- Side guard of a mower's loose shell. It keeps feet away from blades whose tips reach x = 130.
- Datum: ground, centreline, middle of the length; nose at -y, this side +x.
- Hood above: 3.9 mm screws from below at (166, -205), (177, -115) and (176, -15), seats at z = 129, 145 and 162. The hood's bosses there are 8.5 mm across.
- Front band: ends at x = 149.5 at the hem, z = 47, and leans out by 7°. Its hem there runs diagonally from (135, -320) toward (175, -285).
- Rear skirt: starts at y = 26.5 at the hem; the joint leans forward by 7°.
- Stay inside the wheel's outer face, x = 225, and above z = 45.
- A blow from ahead on its front corner: up to 650 N.
- Sun, stones, hose; 20,000 a year, and as many for the other side.

The guard swells out to about x = 220, some 90 mm beyond the blade tips and 5 mm inside the wheels. It is an open shell of 3 mm ASA, which stands sun and knocks. Creases and a rim proud of the foot stiffen the long side.

A flange turns in under the hood and carries three screw lobes. The front one has a pocket 8.7 mm across for the hood's 8.5 mm boss and locates the piece; the other pockets are 9.6 mm and let it find its length.

Three screws at the top would take a blow on the front corner badly, since it lands far below them. So a lip, 14 mm long, 3 mm thick and 8 mm high, runs on in front of the band's hem. The lip is straight and the hem bulges toward it by 0.4 mm, so 0.5 mm from the hem's chord would leave a gap of only 0.1 mm. The lip therefore stands 0.9 mm off that chord, which leaves 0.5 mm at the narrowest place. Pushed back, it bears on the band, about 7 mm from its root. Alone, its root would shear at 650 / (8 × 2.7) = 30 MPa, too much for ASA, and bend at 650 × 7 / (8 × 2.7² / 6) = 468 MPa, some ten times what ASA bears. The band leans back above its hem, so the blow lands near the lip's foot. There a flat gusset, 4 mm thick, joins the lip to the guard's front wall and makes the root 16 mm deep from front to back. It bends at 650 × 7 / (4 × 16² / 6) = 27 MPa, which ASA bears. But the wall that closes the guard toward the band, on which this root stands, is only 3 mm thick and free at its rear edge. Even if 30 mm of its height helped, it would bend at 650 × 7 / (30 × 3² / 6) = 101 MPa and break. So an upright rib, 2 mm thick, runs on from the lip's root inside the guard to the front corner, and reaches up to the sloping front wall. It takes a pull of 650 × 7 / 14 = 325 N near its lower edge. It is 28 mm high there, and a pull at the edge stresses that edge at four times the mean: 4 × 325 / (2 × 28) = 23 MPa. Its draft makes the rib 2.5 mm thick where it meets the 3 mm front wall, well over the usual 60%, so a sink mark will show there. This corner must still be tested.

All of it opens downward, so the mould needs no slides.

The part in FreeCAD (millimetres):

```python
"""Left fender."""

import math

import FreeCAD as App
import Part
from FreeCAD import Vector

WALL = 3
DRAFT = 1
CLEAR = 4.4
BOSS = 9
SHEER = [(-380, 101), (130, 189), (216, 184), (286, 142), (380, 131)]  # (y, z) of the joint between hood and skirts
SHEER_BENDS = (200, 50, 30)
SEAM = [(0, -324), (69, -319), (129, -298), (159, -266), (176, -230), (188, -180), (194, -105), (193, -40), (190, 20), (185, 110), (181, 176), (175, 228), (158, 280), (117, 314), (58, 324), (0, 326)]
LEDGE = [(0, -333), (70, -330), (134, -307), (166, -276), (183, -235), (194, -181), (199, -105), (197, -40), (195, 20), (192, 110), (187, 176), (180, 229), (163, 283), (120, 319), (59, 329), (0, 331)]
WAIST = [(0, -339), (70, -333), (134, -313), (171, -280), (187, -237), (196, -181), (201, -105), (199, -40), (197, 20), (194, 110), (189, 176), (182, 230), (165, 285), (122, 324), (60, 335), (0, 337)]
HEM = [(0, -340), (70, -335), (135, -320), (175, -285), (190, -239), (197, -181), (202, -105), (200, -40), (198, 20), (195, 110), (190, 176), (183, 230), (166, 286), (123, 326), (60, 338), (0, 340)]
LEDGE_DOWN = 6
LIGHT_Z, HEM_Z, FLANGE = 81, 47, 12  # light line, lower edge, and how far the skirts reach in under the hood
FENDER_TOP = [(140, -294), (169, -291), (184, -285), (196, -269), (203, -243), (205, -218), (207, -185), (208, -146), (186, -90), (140, -90)]
FENDER_EDGE = [(140, -297), (169, -294), (189, -287), (200, -269), (206, -245), (208, -218), (210, -184), (211, -143), (188, -86), (140, -86)]
FENDER_FOOT = [(140, -327), (161, -325), (186, -317), (198, -303), (206, -288), (213, -258), (217, -195), (215, -85), (190, -25), (140, -25)]
FENDER_CREASES = (0, 1, 2, 4, 7, 8, 9)
FENDER_UP, FENDER_FOOT_Z, FENDER_RIM = 5, 60, 3
FENDER_X = 150
FENDER_LEAN = 7
SILL_Y = 26
LIP_W, LIP_H, DATUM_D = 14, 8, BOSS - 0.3  # the fender's rim runs on over the band; the pocket that locates a skirt on the hood
LIP_GAP = 0.9  # from the hem's chord: the hem bulges by 0.4 toward the straight lip, and 0.5 is left
GUSSET, GUSSET_H = [(141, -319.2), (150, -328.2), (152, -328.2), (152, -312.7)], 4  # joins the lip's foot to the front wall
RIB_Y, RIB_T = -313, 2  # inside the fender, in line with the lip's root
FENDER_SCREWS = [(166, -205), (177, -115), (176, -15)]


def slope(degrees):
    return math.tan(math.radians(degrees))


def polygon(points):
    return Part.makePolygon([*points, points[0]])


def rounded(w, l, r, z=0):
    """A rectangle at height z with round corners."""
    x, y = w / 2, l / 2
    if not r:
        return polygon([Vector(-x, -y, z), Vector(x, -y, z), Vector(x, y, z), Vector(-x, y, z)])
    k = r * (1 - math.sqrt(0.5))
    ends = [(r - x, -y), (x - r, -y), (x, r - y), (x, y - r), (x - r, y), (r - x, y), (-x, y - r), (-x, r - y)]
    ends = [Vector(*p, z) for p in ends]
    middles = [Vector(x - k, k - y, z), Vector(x - k, y - k, z), Vector(k - x, y - k, z), Vector(k - x, k - y, z)]
    edges = []
    for i, middle in enumerate(middles):
        a, b, c = ends[2 * i], ends[2 * i + 1], ends[(2 * i + 2) % 8]
        edges += [Part.LineSegment(a, b).toShape(), Part.Arc(b, middle, c).toShape()]
    return Part.Wire(edges)


def Peg(d, z0, z1, draft=DRAFT):
    """A round boss, pin or hole: d across at z0, and wider by its draft toward z1."""
    h = z1 - z0
    if draft:
        return Part.makeCone(d / 2, d / 2 + h * slope(draft), h, Vector(0, 0, z0))
    return Part.makeCylinder(d / 2, h, Vector(0, 0, z0))


def Block(w, l, r, z0, z1, draft=DRAFT):
    """A pad, rib or pocket with round corners: w by l at z0, and wider by its draft toward z1."""
    more = (z1 - z0) * slope(draft)
    return Part.makeLoft([rounded(w, l, r, z0), rounded(w + 2 * more, l + 2 * more, r and r + more, z1)], True, True)


def under_sheer(up=0):
    """All below the joint. Its bends lie behind the fender and are left sharp here."""
    points = [(y, z + up) for y, z in SHEER] + [(SHEER[-1][0], 0), (SHEER[0][0], 0)]
    return Part.Face(polygon([Vector(-280, y, z) for y, z in points])).extrude(Vector(560, 0, 0))


def sheer(y):
    """The height of the joint at y, with its bends."""
    for before, corner, after, radius in zip(SHEER, SHEER[1:], SHEER[2:], SHEER_BENDS):
        a, b, c = Vector(*before, 0), Vector(*corner, 0), Vector(*after, 0)
        u, v = (a - b).normalize(), (c - b).normalize()
        half = u.getAngle(v) / 2
        reach = radius / math.tan(half)
        if b.x + u.x * reach < y < b.x + v.x * reach:
            centre = b + (u + v).normalize() * (radius / math.sin(half))
            return centre.y + math.copysign(math.sqrt(radius**2 - (y - centre.x) ** 2), b.y - centre.y)
    a, b = next((a, b) for a, b in zip(SHEER, SHEER[1:]) if y <= b[0])
    return a[1] + (y - a[0]) * (b[1] - a[1]) / (b[0] - a[0])


def spline(points, steps):
    """Half a ring: the cubic spline through points, steps apart in parameter, that is square to the centreline at both ends."""
    chords = [(q - p) * (1 / h) for p, q, h in zip(points, points[1:], steps)]
    # tangents at the points, for a steady curvature
    sweep = [(Vector(points[1].x / steps[0], 0, 0), 0)]
    for g, h, c, d in zip(steps, steps[1:], chords, chords[1:]):
        r, f = sweep[-1]
        k = 2 * (g + h) - h * f
        sweep.append((((c * h + d * g) * 3 - r * h) * (1 / k), g / k))
    tangents = [Vector(-points[-2].x / steps[-1], 0, 0)]
    for r, f in reversed(sweep):
        tangents = [r - tangents[0] * f, *tangents]

    poles = [points[0], points[0] + tangents[0] * (steps[0] / 3)]
    for i in range(1, len(steps)):
        g, h = steps[i - 1], steps[i]
        poles.append(points[i] - chords[i] * g + (tangents[i] * (g + h) + tangents[i + 1] * g) * (1 / 3))
    poles += [points[-1] - tangents[-1] * (steps[-1] / 3), points[-1]]
    knots = [sum(steps[:k], 0.0) for k in range(len(points))]
    curve = Part.BSplineCurve()
    curve.buildFromPolesMultsKnots(poles, [4] + [1] * (len(points) - 2) + [4], knots, False, 3)
    return curve


def fine(plan):
    """The same half plan through three times as many points, so that a ring follows the sheer."""
    steps = [math.dist(a, b) for a, b in zip(plan, plan[1:])]
    curve = spline(raised(plan, 0), steps)
    points = [curve.value(sum(steps[:k]) + step * t / 3) for k, step in enumerate(steps) for t in range(3)]
    return [(p.x, p.y) for p in points] + [plan[-1]]


def inset(plan, by):
    """A plan moved inward. One that starts on the centreline is a half, any other is closed."""
    half = abs(plan[0][0]) < 1e-6
    line = [(-plan[1][0], plan[1][1]), *plan, (-plan[-2][0], plan[-2][1])] if half else [plan[-1], *plan, plan[0]]
    normals = [Vector(a[1] - b[1], b[0] - a[0], 0).normalize() for a, b in zip(line, line[1:])]
    moved = [Vector(*p, 0) + (m + n) * (by / (1 + m.dot(n))) for p, m, n in zip(plan, normals, normals[1:])]
    return [(p.x, p.y) for p in moved]


def raised(plan, z):
    return [Vector(x, y, z(x, y) if callable(z) else z) for x, y in plan]


def between(a, b, t):
    return [p + (q - p) * t for p, q in zip(a, b)]


def ring(points, steps, creases=None):
    """The wire through a ring of points: two mirrored halves, or from crease to crease."""
    if creases:
        points = [*points, points[0]]
        edges = []
        for a, b in zip(creases, [*creases[1:], len(points) - 1]):
            run = points[a : b + 1]
            if len(run) > 2:
                curve = Part.BSplineCurve()
                curve.interpolate(run)
            else:
                curve = Part.LineSegment(*run)
            edges.append(curve.toShape())
        return Part.Wire(edges)
    left = spline(points, steps)
    right = spline([Vector(-p.x, p.y, p.z) for p in points[::-1]], steps[::-1])
    return Part.Wire([left.toShape(), right.toShape()])


def hull(*rings, creases=None):
    """A solid lofted through rings, with a crease at each, and run out straight below and above."""
    low, high = rings[0], rings[-1]
    steps = [math.hypot(b.x - a.x, b.y - a.y) + math.hypot(d.x - c.x, d.y - c.y) for a, b, c, d in zip(low, low[1:], high, high[1:])]
    rings = [[Vector(p.x, p.y, 10) for p in low], *rings, [Vector(p.x, p.y, 330) for p in high]]
    return Part.makeLoft([ring(points, steps, creases) for points in rings], True, True)


def prism(plan):
    steps = [math.dist(a, b) for a, b in zip(plan, plan[1:])]
    return Part.Face(ring(raised(plan, 10), steps)).extrude(Vector(0, 0, 320))


def skirt_hull(wall=0):
    hem, waist = raised(inset(fine(HEM), wall), HEM_Z), raised(inset(fine(WAIST), wall), LIGHT_Z)
    ledge = raised(inset(fine(LEDGE), wall), lambda x, y: sheer(y) - LEDGE_DOWN - wall / 2)
    top = raised(inset(fine(SEAM), 3 + 0.7 * wall), lambda x, y: sheer(y) + 3 - 0.7 * wall)
    return hull(between(hem, waist, -0.2), waist, ledge, top)


def fender_side(shift=0):
    """All that lies outside the fender's inner face."""
    face = [(FENDER_X + shift + (z - HEM_Z) * slope(FENDER_LEAN), z) for z in (0, 150)]
    points = [*face, (face[1][0], 240), (260, 240), (260, 0)]
    return Part.Face(polygon([Vector(x, -400, z) for x, z in points])).extrude(Vector(0, 800, 0))


def sill_joint():
    """All that lies ahead of the joint with the sill."""
    points = [(SILL_Y - (z - HEM_Z) * slope(FENDER_LEAN), z) for z in (0, 240)] + [(-400, 240), (-400, 0)]
    return Part.Face(polygon([Vector(0, y, z) for y, z in points])).extrude(Vector(300, 0, 0))


def fender_body(wall=0):
    hem = raised(inset(FENDER_FOOT, wall - FENDER_RIM - 0.5), HEM_Z - 8)
    rim = raised(inset(FENDER_FOOT, wall - FENDER_RIM + 0.5), FENDER_FOOT_Z - FENDER_RIM - wall / 3)
    foot = raised(inset(FENDER_FOOT, wall), FENDER_FOOT_Z - wall / 2)
    edge = raised(inset(FENDER_EDGE, wall), lambda x, y: sheer(y) - wall / 2)
    top = raised(inset(FENDER_TOP, wall * 0.7), lambda x, y: sheer(y) + FENDER_UP - wall)
    seat = [raised(inset(fine(SEAM), by - wall), lambda x, y: sheer(y) + up) for by, up in ((-1, -12), (-4, 12))]
    body = hull(hem, rim, foot, edge, between(edge, top, 1.6), creases=FENDER_CREASES)
    body = body.common(fender_side(wall - 0.01))
    body = body.fuse(skirt_hull(wall))
    body = body.common(under_sheer(FENDER_UP - wall))
    return body.cut(hull(*seat).cut(under_sheer(-wall)))  # where the hood sits


def skirt_seat(place):
    """Where a boss of the hood stands on a skirt's flange."""
    return Vector(*place, sheer(place[1]) - 1.8)


def skirt_shell(body, screws):
    """A skirt all round: its wall, the flange under the hood, and a lobe with a spot face at each screw. The first of them fits the hood's boss."""
    opening = prism(inset(SEAM, FLANGE))
    for x, y in screws:
        opening = opening.cut(Peg(18, 0, 340, 0).translated(Vector(x, y, 0)))
    shell = body(0).cut(body(WALL)).cut(opening)
    shell = shell.common(Part.makeBox(800, 800, 300, Vector(-400, -400, HEM_Z)))
    seats = [skirt_seat(place) for place in screws]
    for seat in seats:
        shell = shell.fuse(Peg(13, -WALL, 0.3).translated(seat))
    for i, seat in enumerate(seats):
        shell = shell.cut(Peg(BOSS + 0.6 if i else DATUM_D, 0, 6, 5).translated(seat))
        shell = shell.cut(Peg(CLEAR, -WALL, 0, 0).translated(seat))
    return shell


def make_left_fender():
    """Its lip bears on the hem of the band, which so takes a blow on the fender's nose."""
    a, b = (Vector(*point, 0) for point in inset(fine(HEM), -LIP_GAP - WALL / 2)[6:8])
    along = (b - a).normalize()
    gusset = [polygon(raised(inset(GUSSET, by), z)) for by, z in ((0, HEM_Z), (0.1, HEM_Z + GUSSET_H))]
    # the rib leads the pull of the lip's root into the front wall
    rib = Block(50, RIB_T, 0, HEM_Z, 90, 0.5).translated(Vector(FENDER_X + 25, RIB_Y, 0))
    rib = rib.common(fender_body(WALL / 2))

    fender = skirt_shell(fender_body, FENDER_SCREWS)
    fender = fender.common(fender_side())
    fender = fender.common(sill_joint())
    lip = Block(LIP_W, WALL, 0.8, HEM_Z, HEM_Z + LIP_H, -2)
    middle = a + along * ((FENDER_X + 2.2 - a.x) / along.x - LIP_W / 2)
    lip.Placement = App.Placement(middle, App.Rotation(Vector(0, 0, 1), math.degrees(math.atan2(along.y, along.x))))
    fender = fender.fuse(lip)
    fender = fender.fuse(Part.makeLoft(gusset, True, True))
    fender = fender.fuse(rib)
    return fender.removeSplitter()


result = make_left_fender()
Part.show(result)
```
